Part wanted: the carrier that holds motor and reducer in a robot's forearm at the elbow. Use the reducer's face as z = 0, with the motor on the minus side.

Reducer: its turning ring is Ø70, lies against z = 0 and is held by sixteen M3 screws on Ø62, put in from the motor's side before the motor goes on. An O-ring of about Ø55 seals on the same face. Its input hub, Ø22, runs in a 22 × 35 × 7 lip seal and ends at z = -18.
Motor: face at z = -23, pilot Ø50 × 3, four M5 on Ø70.
Forearm: seat at z = -12, facing the motor, with a Ø80 H7 bore through it, eight M5 threads on Ø92, a Ø5 dowel 46 mm from the axis, midway between two of them, and room to Ø103.

It carries 176 N m of tilt and 56 N m of torque. After service the elbow should return to the same angle. Make 600 a year.

All the fits but the dowel's are round and share one axis, so the part is turned from 6061-T6, then drilled and tapped, and the dowel's slot is milled.

A Ø80 spigot centres it in the forearm, and a Ø102 plate, 11 mm thick, lies on the seat. Tilt puts 4 × 176 / (8 × 0.092) = 960 N on the worst M5. The spigot runs 4 mm past z = 0 and forms a Ø70 recess that centres the reducer's ring.

The M3 heads sink 13 mm into Ø6.5 holes from the motor's face, so they lie clear under the motor and clamp through 10 mm of metal.

Screw play of 0.25 mm at 46 mm radius would shift a tool 375 mm away by 2 mm, so a dowel fixes the angle. The spigot already centres the part; the dowel therefore stands in a slot that points at the axis and only clocks it.

The dowel does not hold the reducer's ring, whose M3 screws have 0.2 mm of play at 31 mm radius, or 2.4 mm at the tool. They must come out before this part can, since the reducer's Ø90 body does not pass the Ø80 bore. A dowel in the ring would not be enough either: the motor comes off before these screws, and its encoder, once unplugged, loses its count of turns, each worth 360 / 50 = 7.2° at the elbow.

So the elbow is zeroed whenever the encoder has been unplugged or the M3 screws have been loosened. With the motor back on, a 5 mm gauge pin goes through the inner link into the forearm, 58.6 mm from the axis, and the encoder is set to zero. A pin ground to h6 has at most 0.03 mm of play to either side in its reamed holes, or 0.03 × 375 / 58.6 = 0.2 mm at the tool. The pin brings the elbow back to its angle; this part alone does not.

The model, in CadQuery:

```python
"""Elbow flange."""

import math
import cadquery as cq

LEAD_IN = 0.5  # chamfer on bores, spigots and shaft ends
SLIP = 0.03  # comes off a spigot or shaft that slides into an H7 bore
METRIC = {  # pitch, tap drill, clearance hole
    3: (0.5, 2.5, 3.4), 5: (0.8, 4.2, 5.5)}
DOWEL_D = 5
DOWEL_SLIDE = 1  # the dowel's slot is so much longer than wide

# 400 W motor
MOTOR_PILOT = 50
MOTOR_CIRCLE = 70
MOTOR_SCREW = 5
PILOT_HIGH = 3

# reducer
GEAR_PILOT = 70
GEAR_SCREW = 3
INNER_CIRCLE = 62
HUB = 22
SEAL_D = 35
INNER_SCREWS = 16

# flange; its spigot centres it, and the dowel only clocks it
FLANGE_SCREWS = 8
MOTOR_FACE = -23
SEAL_LOW = -17
SEAL_HIGH = -10
BODY = 102
SPIGOT = 80
SEAT = -12
LIP = 4
CIRCLE = 92
SCREW = 5
SINK_D = 6.5
ROOM = 48


def revolved(*profile):
    """A solid of revolution about z through these (radius, z) corners."""
    return cq.Workplane("XZ").polyline(profile).close().revolve(360, (0, 0, 0), (0, 1, 0))


def point(d):
    """The length of a twist drill's point."""
    return d / 2 / math.tan(math.radians(59))


def tap_drill_depth(size, depth):
    return depth + 3 * METRIC[size][0]


def tapped_hole(size, depth):
    """The space of a tapped hole that runs up from the origin."""
    core, drilled = METRIC[size][1], tap_drill_depth(size, depth)
    return revolved((0, 0), (size / 2, 0), (size / 2, depth), (core / 2, depth), (core / 2, drilled), (0, drilled + point(core)))


# (radius, z) corners: outside from the motor's face to the reducer's, and the bores as seen from each
c = LEAD_IN
body, spigot = BODY / 2, (SPIGOT - SLIP) / 2
outside = [(body - c, MOTOR_FACE), (body, MOTOR_FACE + c), (body, SEAT), (spigot, SEAT), (spigot, LIP - c), (spigot - c, LIP)]
mouth = [(GEAR_PILOT / 2 + c, LIP), (GEAR_PILOT / 2, LIP - c), (GEAR_PILOT / 2, 0), (ROOM / 2, 0)]
gear_side = [*mouth, (ROOM / 2, SEAL_HIGH), (SEAL_D / 2 + c, SEAL_HIGH), (SEAL_D / 2, SEAL_HIGH - c), (SEAL_D / 2, SEAL_LOW), (HUB / 2 + 2, SEAL_LOW)]
motor_side = [(MOTOR_PILOT / 2 + c, MOTOR_FACE), (MOTOR_PILOT / 2, MOTOR_FACE + c), (MOTOR_PILOT / 2, MOTOR_FACE + PILOT_HIGH + 1), (HUB / 2 + 2, MOTOR_FACE + PILOT_HIGH + 1)]

part = revolved(*outside, *gear_side, *motor_side[::-1])

# motor screws
motor_tap = tapped_hole(MOTOR_SCREW, 2 * MOTOR_SCREW + 2).val()
motor_taps = (
    cq.Workplane("XY", origin=(0, 0, MOTOR_FACE))
    .polarArray(MOTOR_CIRCLE / 2, 45, 360, 4)
    .eachpoint(lambda loc: motor_tap.moved(loc), True)
)
part = part.cut(motor_taps)

# flange screws
part = (
    part.faces("<Z").workplane(origin=(0, 0, MOTOR_FACE))
    .polarArray(CIRCLE / 2, 180 / FLANGE_SCREWS, 360, FLANGE_SCREWS)
    .hole(METRIC[SCREW][2], LIP - MOTOR_FACE)
)

# The dowel's slot, which points at the axis.
wide = DOWEL_D + SLIP
dowel_slot = (
    cq.Workplane("XY", origin=(0, 0, MOTOR_FACE))
    .center(-CIRCLE / 2, 0)
    .slot2D(DOWEL_SLIDE + wide, wide)
    .extrude(SEAT - MOTOR_FACE)
)
part = part.cut(dowel_slot)

# it holds the circular spline; these screws fix no angle, so the elbow is zeroed after they have been loosened
part = (
    part.faces("<Z").workplane(origin=(0, 0, MOTOR_FACE))
    .polarArray(INNER_CIRCLE / 2, 180 / INNER_SCREWS, 360, INNER_SCREWS)
    .cboreHole(METRIC[GEAR_SCREW][2], SINK_D, SEAL_HIGH - MOTOR_FACE, -MOTOR_FACE)
)

result = part
```
